An idler gear between the swing motor and the forks of a stacker turns on a fixed pin. It needs a plain bearing.

- Pin: 44.95 diameter, steel, with a grease outlet near the middle of the gear's width.
- Gear: 40 wide, case-hardened, root circle 87.5. It will be bored to suit the bearing, but to no more than 60.
- A shoulder below and a retaining ring above hold the gear endwise.
- Driving and driven gears lie opposite each other, so their tooth forces add: 21 kN at stall.
- Speed about 3.5 rpm, back and forth through less than a turn.
- Replaceable without a new gear.
- 60 a year.

Slow swinging under high load suits greased bronze better than rolling bearings, whose rollers would dent the same spots. Over the gear's full 40 width the pressure would be 21,000 / (45 x 40) = 11.7 MPa, easy for phosphor bronze.

A wall of 5 gives a 55 outside, so the gear keeps 16 of steel under its tooth roots. The bush is turned from hollow bar with 0.09 of press on the outside, and can be pushed out when worn. Pressing closes the bore by about four fifths of that, 0.07, so it is turned to 45.09 and ends at about 45.02. That leaves 0.07 to run on the pin, which suits a slow greased bush.

It has no flange, since the pin's shoulder and ring already hold the gear. One end has a lead-in for pressing, and both ends of the bore are chamfered.

In a plain bore, turning would spread the grease round the middle, but nothing would lead it the 20 to each end. So the bore has a ring groove 4 wide and 1 deep at mid-width, over the pin's outlet, and a groove of the same size along the bore that crosses it and stops 5 short of each end. The bush turns with the gear, so the long groove passes under the load too. With both grooves taken off, the pressure is 21,000 / (45 x 36 - 4 x 26) = 13.9 MPa, still easy for the bronze.

CAD program (FreeCAD, mm):

```python
"""Idler bush."""

import FreeCAD as App
import Part
from FreeCAD import Vector

FACE = 40
SHAFT_D = 45
BUSH_D = 55
BUSH_TIGHT = 0.09
GROOVE_W, GROOVE_DEEP = 4, 1  # grease grooves in the bore
GROOVE_END = 5  # the long groove stops so far from each end


def section(*points):
    """Half section (r, z) of a round piece."""
    corners = [Vector(x, 0, z) for x, z in points]
    return Part.Face(Part.makePolygon(corners + corners[:1]))


length = FACE

r, seat = (SHAFT_D + BUSH_TIGHT) / 2, (BUSH_D + BUSH_TIGHT) / 2

# a ring over the pin's grease outlet, and one along the bore
ring = Part.makeBox(BUSH_D, BUSH_D, GROOVE_W, Vector(-BUSH_D / 2, -BUSH_D / 2, (length - GROOVE_W) / 2))
along = Part.makeBox(GROOVE_W, BUSH_D, length - 2 * GROOVE_END, Vector(-GROOVE_W / 2, 0, GROOVE_END))
grooves = ring.fuse(along).common(Part.makeCylinder(r + GROOVE_DEEP, length))

profile = section(
    (r, 0.5),
    (r + 0.5, 0),
    (seat, 0),
    (seat, length - 1),
    (seat - 0.5, length),
    (r + 0.5, length),
    (r, length - 0.5),
)
p = profile.revolve(Vector(0, 0, 0), Vector(0, 0, 1), 360)

result = p.cut(grooves).removeSplitter()
Part.show(result)
```
